- The hinge bearing of a suction pad that tilts a few degrees under load.
- An M12 bolt runs through it and through two aluminium cheeks with 13 mm holes. The cheeks stand 31.4 mm apart before painting, and the bolt draws them together.
- Round it turns a steel hanger, 30 mm deep, with a 20 mm hole through two walls of 3 mm each.
- However tight the bolt, the hanger must stay free.
- Load: 770 N across the axis.
- Outdoors, with dust, and rarely greased.
- 400 a year.

The bolt's squeeze must go past the hanger, so the bush is also the spacer. At 31 mm long it is 1 mm longer than the hanger is deep, and the cheeks close on its ends. The 0.4 mm left between the cheeks is room for paint, which the bolt takes up.

The ends have to be broad, because they press on aluminium. With 19.8 mm outside and a 12.2 mm bore, 145 mm² bears on each cheek after the chamfers and the cheek's hole.

The outside runs in the hanger's 20 mm hole with 0.2 mm of play, enough for a slow tilt with some dust in it. Pressure there is 770 / (2 x 3 x 19.8) = 6.5 MPa. Phosphor bronze bears that against steel with little grease. Outside and bore are turned in one chucking, so they are concentric.

The part in CadQuery (millimetres):

```python
"""Pivot bush."""

import cadquery as cq

BUSH_D = 19.8
BUSH_L = 31
BUSH_BORE = 12.2

result = (
    cq.Workplane("XY")
    .circle(BUSH_D / 2)
    .circle(BUSH_BORE / 2)
    .extrude(BUSH_L)
    .edges("%CIRCLE")
    .edges(cq.selectors.RadiusNthSelector(0))
    .chamfer(0.3)
    .edges("%CIRCLE")
    .edges(cq.selectors.RadiusNthSelector(-1))
    .chamfer(0.5)
)
```
